A curved leg plate has to be fixed to the side of a servo, one plate each side. One bracket must serve both hands. Yearly need: 40.

Datum: the servo's axis, projected on the plate's inner face; x runs toward the servo's tail, y along its axis.
- The servo is 32 mm thick in y, and its side is 3 mm from the plate. Both faces have M2 clearance holes with captive nuts at x = 5.5, 13.5, 21.5 and 29.5, 2.5 mm in from the side.
- Its horn, 22 mm across, turns just outside one face, 19 mm from the plate.
- Beyond 9.6 mm from the plate, both faces have a raised panel, up to 2.5 mm proud.
- The 3 mm plate has two screw holes on a diagonal of a 16 mm square centred at x = 1; the other hand uses the other diagonal. It also has 3.2 mm blind holes, 1.5 deep, at x = -8 and 18, y = 0.

At stall the servo's 1.5 N·m pulls the two plates, 38 mm apart, opposite ways along x. Dry rooms.

Stall torque puts 1.5 / 0.038 = 39 N of shear between bracket and plate. Two pegs, 3 mm in diameter and 26 mm apart, locate the plate and help to take it, while two M2 screws clamp. The pegs are 1.2 long, to stay off the floor of the 1.5 mm holes.

All four corners of the 16 mm square have insert holes. Each hand fills one diagonal, so one shape does for both.

The 3 mm base fills the gap and gives the inserts their full length. Tabs at x = 5.5 and 21.5 straddle the servo with 0.15 mm of play a side. They end 9.5 mm from the plate, only 0.1 mm short of the raised panels. Sintering can use that up, so a tip that touches is filed back until the base lies flat on the servo. A cut of 11.4 mm radius about the servo's axis trims the tabs, or the 22 mm horn would rub. Beside the servo's head the base narrows to 23 mm. Four windows pierce it.

Pegs and tabs on opposite faces suit sintered PA12.

CAD program (CadQuery, mm):

```python
"""Root bracket. Lies between the twist servo and an arc plate, and has holes for the inserts of either hand"""

import math

import cadquery as cq

M2_HOLE = 2.3
M2_SINK = 4.4
INSERT_D = 3  # heat-set, M2
PEG_D = 3
LEAD_IN = 0.4
GRID = 8  # servos, brackets and plates share one grid of holes
SQUARE = [(a * GRID, b * GRID) for a in (1, -1) for b in (1, -1)]
SERVO_HALF = 16
FLANGE_EDGE = 2.5
FLANGE_X = [5.5 + k * GRID for k in range(4)]
HORN_D = 22
CHANNEL_BASE = 3
TAB_R = 4
TAB_WEB = 2.5
TAB_FILLET = 1.5
TAB_PLAY = 0.15
TAB_SINK = 1.5
TAB_LEAD = 0.5
TAB_OUT = SERVO_HALF + CHANNEL_BASE
TAB_IN = SERVO_HALF + TAB_PLAY
ROOT_FROM, ROOT_TO, ROOT_X = -10.5, 25.5, 1  # along the servo; ROOT_X is the middle of the plate's screws
ROOT_PEGS, ROOT_NECK, ROOT_WINDOW = (-8, 18), 11.5, (7, 8, 2)
ROOT_TABS = FLANGE_X[0::2]
PLATE_PEG_L = 1.2


def channel(start, end, tabs, base=CHANNEL_BASE):
    """The blank of a bracket: a base, and a round tab at each flange hole. The tabs straddle a servo; the last is flush with the end."""
    tab_z = base + FLANGE_EDGE
    holes = [(x, tab_z) for x in tabs]
    web = base + TAB_WEB - 0.5

    # where the fillets beside a tab meet the web (run) and the tab (touch)
    rise = web + TAB_FILLET - tab_z
    run = math.sqrt((TAB_R + TAB_FILLET) ** 2 - rise**2)
    part = TAB_R / (TAB_R + TAB_FILLET)
    touch_x, touch_z = run * part, tab_z + rise * part

    side = cq.Workplane("XZ").moveTo(end, 0).lineTo(start, 0).lineTo(start, web)
    for x in tabs:
        side = side.lineTo(x - run, web).tangentArcPoint((x - touch_x, touch_z), relative=False)
        if x != tabs[-1]:
            side = side.threePointArc((x, tab_z + TAB_R), (x + touch_x, touch_z))
            side = side.tangentArcPoint((x + run, web), relative=False)
    last = tabs[-1]
    side = side.threePointArc(
        (last, tab_z + TAB_R), (last + math.sqrt(TAB_R**2 - (tab_z - web) ** 2), web)
    )
    blank = side.lineTo(end, web).close().extrude(TAB_OUT, both=True)

    blank = blank.cut(
        cq.Workplane("XZ").pushPoints(holes).circle(M2_HOLE / 2).extrude(TAB_OUT + 1, both=True)
    )
    blank = blank.cut(
        cq.Workplane(origin=(0, 0, base)).box(4 * (end - start), 2 * TAB_IN, 2 * TAB_R, centered=(True, True, False))
    )
    blank = blank.faces("<Z").edges("|X").chamfer(0.5)

    # lead-in
    top, wide = tab_z + TAB_R, TAB_IN + TAB_LEAD
    narrow = wide - 2 * TAB_LEAD / math.tan(math.radians(60))
    blank = blank.cut(
        cq.Workplane("YZ")
        .polyline([(-wide, top), (-narrow, top - 2 * TAB_LEAD), (narrow, top - 2 * TAB_LEAD), (wide, top)])
        .close()
        .extrude(2 * (end - start), both=True)
    )
    for y in (TAB_OUT, TAB_SINK - TAB_OUT):
        blank = blank.cut(
            cq.Workplane("XZ", origin=(0, y, 0)).pushPoints(holes).circle(M2_SINK / 2).extrude(TAB_SINK)
        )
    return blank


def peg(length, d=PEG_D):
    """Stands on z = 0, with a lead-in at its tip."""
    return cq.Workplane().circle(d / 2).extrude(length).faces(">Z").edges().chamfer(LEAD_IN)


bracket = channel(ROOT_FROM, ROOT_TO, ROOT_TABS)

# narrow beside the servo's head
neck_end = ROOT_TABS[0] - TAB_R - 0.5
bracket = bracket.cut(
    cq.Workplane()
    .pushPoints([(neck_end - TAB_OUT, s * (ROOT_NECK + TAB_OUT)) for s in (1, -1)])
    .rect(2 * TAB_OUT, 2 * TAB_OUT)
    .extrude(TAB_OUT)
)

# windows
window_w, window_h, window_r = ROOT_WINDOW
bracket = bracket.cut(
    cq.Workplane()
    .pushPoints([(sum(ROOT_PEGS) / 2 + x, 0) for x in (-GRID / 2 - 1, GRID / 2 + 1)])
    .rect(window_w, window_h)
    .extrude(TAB_OUT)
    .edges("|Z")
    .fillet(window_r)
)
bracket = bracket.cut(
    cq.Workplane()
    .pushPoints([(ROOT_TABS[1] - 3, GRID + 1), (ROOT_TABS[1] - 3, -GRID - 1)])
    .rect(window_h, window_w)
    .extrude(TAB_OUT)
    .edges("|Z")
    .fillet(window_r)
)

# room for the horn
bracket = bracket.cut(
    cq.Workplane("XZ").center(0, TAB_OUT).circle(HORN_D / 2 + 0.4).extrude(TAB_OUT, both=True)
)

bracket = bracket.cut(
    cq.Workplane()
    .pushPoints([(ROOT_X + x, y) for x, y in SQUARE])
    .circle(INSERT_D / 2)
    .extrude(TAB_OUT, both=True)
)
for x in ROOT_PEGS:
    bracket = bracket.union(peg(PLATE_PEG_L).rotate((0, 0, 0), (1, 0, 0), 180).translate((x, 0, 0)))

result = bracket
```
